Design the foot that holds thick bag cloth on the throat plate of an overedge sewing machine.

Datum: the needle at x = 0, y = 0, with x to the right, y to the rear and z up from the sole. The foot hangs on a 9.96 mm bar at x = 19, y = 39, whose lower end is at z = 19; the bar may be drilled. It rises 23 mm, and a bush face stands at z = 65 when it is down. The bar presses with up to 170 N. A toothed upper dog works through the foot at x −25 to −11, y −20 to 38. The lower dog pushes up at x −24.5 to 12.5, y −35 to 35. The edge guide can stand at x = 10, forward of y = −12. Thread loops form to the right of the needle, over a thin tongue that reaches back to y = 18; its M3 screws are at x = 5.5, y = −21.5 and −15, and its seat is at z = 5. Cloth up to 14 mm thick enters from the front. 300 a year.

The sole has to bridge both dogs yet leave the needle's right side open. I make it an investment casting in C45, machined where bar and screws fit.

The sole is 5 mm thick and 110 mm long, and both ends turn up by 8 mm so that thick cloth and cross seams ride under. A window of 16 × 69 mm gives the upper dog 1 mm on each side. The needle's opening runs out through the right edge, so finished loops slide off to the rear. Ahead of the needle the right edge stops at x = 9.5, clear of the guide.

The weak place is the neck beside the needle, where 6 mm is left between window and opening. If all 170 N bore on the lower dog's front end, 36 mm away, the neck alone would see 170 × 36 / (6 × 5² / 6) = 245 MPa, below C45's yield. The 5 mm strip left of the window takes part of that.

Behind the opening a raised block carries an 18 mm boss to z = 41, which stays 1 mm under the bush at full lift. The boss is reamed 10 mm, and a 3 mm cross pin fixes height and angle.

CAD program (CadQuery, mm):

```python
"""Presser foot."""

import cadquery as cq

BAR = 10
BAR_PIN = 3
BAR_Y = 39
FOOT_BAR_X = 19
FOOT_BOSS = 41
TONGUE_SCREWS = [(5.5, -21.5), (5.5, -15)]
FOOT_BAR_LOW = FOOT_BOSS - 22


def outline(*points):
    """A face through (x, y) or (x, y, corner radius)."""
    corners = [p[:2] for p in points]
    s = cq.Sketch().polygon(corners + corners[:1])
    for p in points:
        if len(p) > 2:
            s = s.vertices(cq.selectors.NearestToPointSelector((p[0], p[1], 0))).fillet(p[2]).reset()
    return s


def make_presser_foot():
    """z = 0 is the sole."""
    side = outline((-54, 8), (-32, 0, 40), (42, 0, 14), (56, 8), (54, 12.5), (41, 5, 9), (-31.5, 5, 35), (-52.5, 12.5))
    plan = outline((-31, -54, 7), (9.5, -54, 7), (9.5, 0), (15, 0), (15, 56, 7), (-31, 56, 7))
    slot = cq.Workplane("XY", origin=(-18, 13.5, -1)).rect(16, 69).extrude(15).edges("|Z").fillet(2)
    notch = outline((-4, -4, 3), (4, -4, 2), (4, -10), (20, -10), (20, 26), (4, 26, 3), (4, 4, 2), (-4, 4, 3))
    lug = outline((0, 28, 2), (29, 29, 7), (29, 49, 7), (8, 49, 4), (0, 40, 3))

    foot = (
        cq.Workplane("YZ", origin=(-31, 0, 0))
        .placeSketch(side)
        .extrude(46)
        .intersect(cq.Workplane("XY", origin=(0, 0, -1)).placeSketch(plan).extrude(15))
        .cut(slot)
        .cut(cq.Workplane("XY", origin=(0, 0, -1)).placeSketch(notch).extrude(15))
        .union(cq.Workplane("XY", origin=(0, 0, 4)).placeSketch(lug).extrude(12))
        .union(cq.Workplane("XY", origin=(FOOT_BAR_X, BAR_Y, 15)).circle(9).extrude(FOOT_BOSS - 15))
    )

    # reamed bar socket, with its pilot and drill point
    core = BAR - 0.2
    bottom = FOOT_BOSS - 22.5
    socket = (
        cq.Workplane("XZ", origin=(FOOT_BAR_X, BAR_Y, 0))
        .polyline([
            (0, FOOT_BOSS + 0.5),
            (BAR / 2, FOOT_BOSS + 0.5),
            (BAR / 2, bottom),
            (core / 2, bottom),
            (core / 2, bottom - 0.5),
            (0, bottom - 0.5 - 0.3 * core),
        ])
        .close()
        .revolve(360, (0, 0, 0), (0, 1, 0))
    )
    # cross pin through the boss
    pin = (
        cq.Workplane("YZ", origin=(FOOT_BAR_X, BAR_Y, FOOT_BAR_LOW + 12))
        .circle(BAR_PIN / 2)
        .extrude(9.5, both=True)
    )
    screws = cq.Workplane("XY", origin=(0, 0, -1)).pushPoints(TONGUE_SCREWS).circle(3 / 2).extrude(6.5)

    return foot.cut(socket).cut(pin).cut(screws)


result = make_presser_foot()
```
